Holding and setting a small compression spring is this part's whole job. The spring is 5 mm across, 9.3 mm long when free, and has a rate of 39 N/mm; it must press a moving carriage with 70 N. Its moving end sits 9.9 mm inside the stage's rear face. An M7 x 0.5 thread leads in from that face, and the carriage's own face, which moves ±0.1 mm, is 8.9 mm inside it. Nothing may stand out of the rear face. The assembler has only that side to work from and no force gauge. Laboratory use; 150 are made a year.

Without a gauge, the part's own length has to set the force. For 70 N the spring is 7.5 mm long, so its fixed end lies 2.4 mm inside the rear face. The plug is 7 mm long with a bore 4.6 mm deep, which leaves exactly that 2.4 mm floor. Screwed in until flush, it gives the right preload. Half a turn too far or too short changes it by 10 N, so the plug goes in with thread lock.

A cup guides the spring better than a flat plug would. The bore is 5.2 mm for the 5 mm spring. About 0.6 mm of wall remains under the thread, enough because the floor takes the force. The cup's rim ends 1.9 mm from the carriage.

A screwdriver slot, 1.5 mm wide and 0.8 mm deep, lies in the outer end, so nothing stands proud. Stainless 303 turns cleanly and needs no plating on the fine thread. The plug is turned, slotted and tumbled.

CAD program (FreeCAD, mm):

```python
"""Spring plug. A threaded cup over the spring's end. It is screwed in until it is flush, which sets the preload.

z runs outward from the cup's rim; the slotted end, at z = 7, lies flush with the stage's rear face.
"""

import FreeCAD as App
import Part
from FreeCAD import Vector

SIDE = 60
HALF = SIDE / 2
TAIL_Y = 21.1
SPRING_FITTED = 7.5
SPRING_SEAT_D, SPRING_SEAT_DEPTH = 5.2, 1
SPRING_Y = TAIL_Y - SPRING_SEAT_DEPTH
PLUG_D = 7
PLUG_L = 7
PLUG_SLOT_W, PLUG_SLOT_DEPTH = 1.5, 0.8
PLUG_BORE_L = PLUG_L - (HALF - SPRING_Y - SPRING_FITTED)


def block(x0, x1, y0, y1, z0, z1):
    return Part.makeBox(x1 - x0, y1 - y0, z1 - z0, Vector(x0, y0, z0))


def half_section(points):
    """Half of a turned piece's section, from (radius, z) points."""
    corners = [Vector(r, 0, z) for r, z in points]
    return Part.Face(Part.makePolygon(corners + corners[:1]))


PLUG_PROFILE = [(0, PLUG_BORE_L), (SPRING_SEAT_D / 2, PLUG_BORE_L), (SPRING_SEAT_D / 2, 0), (PLUG_D / 2 - 0.4, 0), (PLUG_D / 2, 0.4), (PLUG_D / 2, PLUG_L), (0, PLUG_L)]

plug = half_section(PLUG_PROFILE).revolve(Vector(0, 0, 0), Vector(0, 0, 1), 360)
plug = plug.cut(block(-PLUG_D, PLUG_D, -PLUG_SLOT_W / 2, PLUG_SLOT_W / 2, PLUG_L - PLUG_SLOT_DEPTH, PLUG_L))

result = plug
Part.show(result)
```
